- A rolling medical stand has an upright column that reaches down through its hub. This part hangs under the hub and carries the plate on which the column stands.
- Datum: the underside of the hub's lower plate, a mild steel disc 114.3 mm across, 165 mm above the floor.
- The column's plate is a steel disc 98.4 mm across and 12.7 mm thick; its top must lie 129.3 mm below the datum.
- The column, 60.3 × 31.75 mm, passes down the middle.
- Keep at least 15 mm above the floor.
- Load: about 250 N downward from column, head and limb.
- Visible under the base, wiped daily.
- 200 a year.

Hub plate and floor plate are both steel discs, so a steel tube welded between them is the plain answer. I take 114.3 mm tube, flush with the hub plate, with a 9.53 mm wall. The 95.2 mm bore clears the column easily, and the wall is thick enough to cut a seat into.

The tube is sawn, then faced and bored on the lathe. The seat is 99 mm across, 0.3 mm clear of the disc all round, and ends in a 1.9 mm step. The disc is pushed up against that step, which sets the column's height without measuring. The tube goes on 5 mm below the disc, so there is a corner for the weld, out of sight. The weld, some 310 mm round, carries 250 N with ease.

Overall length is 147 mm, which leaves 18 mm to the floor. The outer lower edge has a 2 mm chamfer, since feet and mops meet it.

The part in CadQuery (millimetres):

```python
"""Lower cylinder, upright: z = 0 is its lower end, and the hub plate's underside lies at z = 147."""

import cadquery as cq

LEAD_IN = 0.5  # the chamfer on what is put together
POT_D = 114.3
POT_H = 147
POT_EDGE = 2
FLOOR_D = 99
FLOOR_T = 12.7
FLOOR_RECESS = 5
HUB_TUBE_WALL = 9.53

POT_BORE = POT_D - 2 * HUB_TUBE_WALL

pot = (
    cq.Workplane("XY")
    .circle(POT_D / 2)
    .extrude(POT_H)
    .faces("<Z")
    .edges()
    .chamfer(POT_EDGE)
    .faces("<Z")
    .workplane(origin=(0, 0, 0))
    .cboreHole(POT_BORE, FLOOR_D, FLOOR_RECESS + FLOOR_T)
    .faces("<Z")
    .edges(cq.selectors.RadiusNthSelector(0))
    .chamfer(LEAD_IN)
)

result = pot
```
